One wheel in a servo's gear train has to turn around a fixed post that holds its own lower bearing. Heights are from the underside of its teeth.

- Post: 6.8 mm across, rising to 2.8 mm; the bush in it ends at 2.95 mm.
- Driver: an 11-tooth pinion, module 0.3, 20°, shifted +0.4, 9 mm away, with teeth up to 1.55 mm.
- Driven: a 10-tooth steel pinion of module 0.3, shifted +0.4, on this axis. Its teeth are turned down to 3.3 mm from 3.0 to 4.8 mm and are full above that, and it must turn with this wheel.
- From 1.6 mm up, an 8.3 mm gear turns 9 mm away. Another wheel passes over at 5.1 mm.
- Torque 0.15 N·m at stall, 770 rpm.
- Quantity: 30,000 a year.

Because the post fills the middle, the wheel becomes a cup: teeth at the open rim, and a web above the post that grips the steel pinion.

The bore is 7.3 mm, leaving 0.25 mm round the post. Outside, the cup is 8.8 mm across, which gives a 0.75 mm wall and stays 0.45 mm from the neighbouring gear. It is 4.8 mm high, 0.3 mm under the wheel that passes over it.

The centre distance gives 2 × 9 / 0.3 - 11 = 49 teeth. Tooth force is 0.15 N·m / 7.35 mm, about 20 N, which suits brass on a face 1.3 mm wide.

The cup is turned from free-cutting C360, then broached and hobbed. The 1.8 mm web has a toothed hole, so the pinion is keyed by its own teeth and held by a light press.

CAD program (FreeCAD, mm):

```python
"""Second wheel. A cup that stands over the fixed post (HOOD in the names below), with the teeth on its rim."""

import FreeCAD as App
import Part
from FreeCAD import Vector
from math import acos, cos, pi, radians, sin, tan

WALL = 1.2
THIN_WALL = 0.8
LEAD_IN = 0.3
DECK_Z = 17.7  # top of the gear deck
HOOD_ROOF_Z = 20
FILM = 0.05
SECOND_WHEEL = (0.3, 49, 0.05)
SECOND_PINION = (0.3, 10, 0)
PRESSURE_ANGLE, SHIFT, ADDENDUM = 20, 0.4, 0.9  # pinions +SHIFT, wheels -SHIFT; short teeth keep a land of 0.4 modules
BUSH_LEN = 2
STUB_ADDENDUM, EDGE_BREAK = 0.1, 0.1  # stub teeth that key a pinion in its wheel
BRASS_PRESS = (0.03, 0.01)  # of a soft wheel on the stub's tips and flanks
WHEEL_GAP = 0.3  # between wheels that pass over each other: more than two gears can float
FIRST_WHEEL_W, SECOND_WHEEL_W, THIRD_WHEEL_W, OUTPUT_WHEEL_W = 1, 1.3, 2.4, 3.2
CUP_D, CUP_BORE = 8.8, 7.3


def tip_d(gear, shift):
    return gear[0] * (gear[1] + 2 * ADDENDUM + 2 * shift)


def root_d(gear, shift):
    return gear[0] * (gear[1] - 2.5 + 2 * shift)


def stub_d(pinion):
    return pinion[0] * (pinion[1] + 2 * SHIFT + 2 * STUB_ADDENDUM)


def polar(r, angle):
    return Vector(r * cos(angle), r * sin(angle), 0)


MOTOR_Z = DECK_Z - WALL
FIRST_Z = MOTOR_Z + BUSH_LEN + FILM
SECOND_Z = FIRST_Z + FIRST_WHEEL_W + WHEEL_GAP
OUTPUT_WHEEL_Z = SECOND_Z + SECOND_WHEEL_W + WHEEL_GAP
GEAR_TOP_Z = OUTPUT_WHEEL_Z + OUTPUT_WHEEL_W + WHEEL_GAP + THIRD_WHEEL_W
HOOD_BUSH_Z = HOOD_ROOF_Z + THIN_WALL
SECOND_PINION_Z = HOOD_BUSH_Z + BUSH_LEN + FILM
CUP_H = GEAR_TOP_Z - THIRD_WHEEL_W - WHEEL_GAP - SECOND_Z
CUP_WEB = SECOND_Z + CUP_H - SECOND_PINION_Z


def tooth_outline(gear, shift):
    """Involute teeth with round roots; one tooth points along +x."""
    module, teeth, thinning = gear
    alpha, pitch = radians(PRESSURE_ANGLE), 2 * pi / teeth
    base_r, tip_r, root_r = module * teeth / 2 * cos(alpha), tip_d(gear, shift) / 2, root_d(gear, shift) / 2
    foot_r = max(base_r, root_r + 0.25 * module)

    def half_angle(r):
        roll = acos(base_r / r)
        return (pi / 2 + 2 * shift * tan(alpha) - thinning / module) / teeth + tan(alpha) - alpha - tan(roll) + roll

    flank = [(r, half_angle(r)) for r in (foot_r, 0.55 * foot_r + 0.45 * tip_r, tip_r)]
    rising, falling = [polar(r, -h) for r, h in flank], [polar(r, h) for r, h in flank[::-1]]
    tooth = [
        Part.Arc(*rising).toShape(),
        Part.Arc(rising[-1], Vector(tip_r, 0, 0), falling[0]).toShape(),
        Part.Arc(*falling).toShape(),
        Part.Arc(falling[-1], polar(root_r, pitch / 2), polar(foot_r, pitch - flank[0][1])).toShape(),
    ]
    edges = [edge.rotated(Vector(), Vector(0, 0, 1), 360 * k / teeth) for k in range(teeth) for edge in tooth]
    return Part.Face(Part.Wire(edges))


def stub_hole(pinion, press):
    """The toothed hole of a wheel, which fits the stub of its pinion."""
    (module, teeth, thinning), (on_tips, on_flanks) = pinion, press
    flanks = tooth_outline((module, teeth, thinning + on_flanks), SHIFT)
    tips = Part.makeCircle((stub_d(pinion) - on_tips) / 2)
    tips = tips.rotated(Vector(), Vector(0, 0, 1), 180 / teeth)  # the circle starts in a gap, so each tip stays whole
    return flanks.common(Part.Face(Part.Wire(tips))).Faces[0]


def mouth_d(pinion):
    """The countersink that leads a stub into its wheel."""
    return stub_d(pinion) + 2 * EDGE_BREAK


def countersunk(x, y, z, d, lead_in, way):
    """The lead-in cone of a hole of diameter d whose mouth at z opens up (way 1) or down (way -1)."""
    return Part.makeCone(d / 2 + lead_in, d / 2, lead_in, Vector(x, y, z), Vector(0, 0, -way))


def stub_lead_in(pinion, z):
    foot_d = root_d(pinion, SHIFT) - 2 * EDGE_BREAK
    return countersunk(0, 0, z, foot_d, (mouth_d(pinion) - foot_d) / 2, 1)


teeth, hole = tooth_outline(SECOND_WHEEL, -SHIFT), stub_hole(SECOND_PINION, BRASS_PRESS)
cup = Part.makeCylinder(CUP_D / 2, CUP_H)
cup = cup.makeChamfer(LEAD_IN, [e for e in cup.Edges if e.BoundBox.ZMin > CUP_H - 0.01])
wheel = teeth.extrude(Vector(0, 0, SECOND_WHEEL_W)).fuse(cup).removeSplitter()
wheel = wheel.cut(Part.makeCylinder(CUP_BORE / 2, CUP_H - CUP_WEB))
wheel = wheel.cut(hole.extrude(Vector(0, 0, CUP_H)))
wheel = wheel.cut(stub_lead_in(SECOND_PINION, CUP_H))

result = wheel
Part.show(result)
```
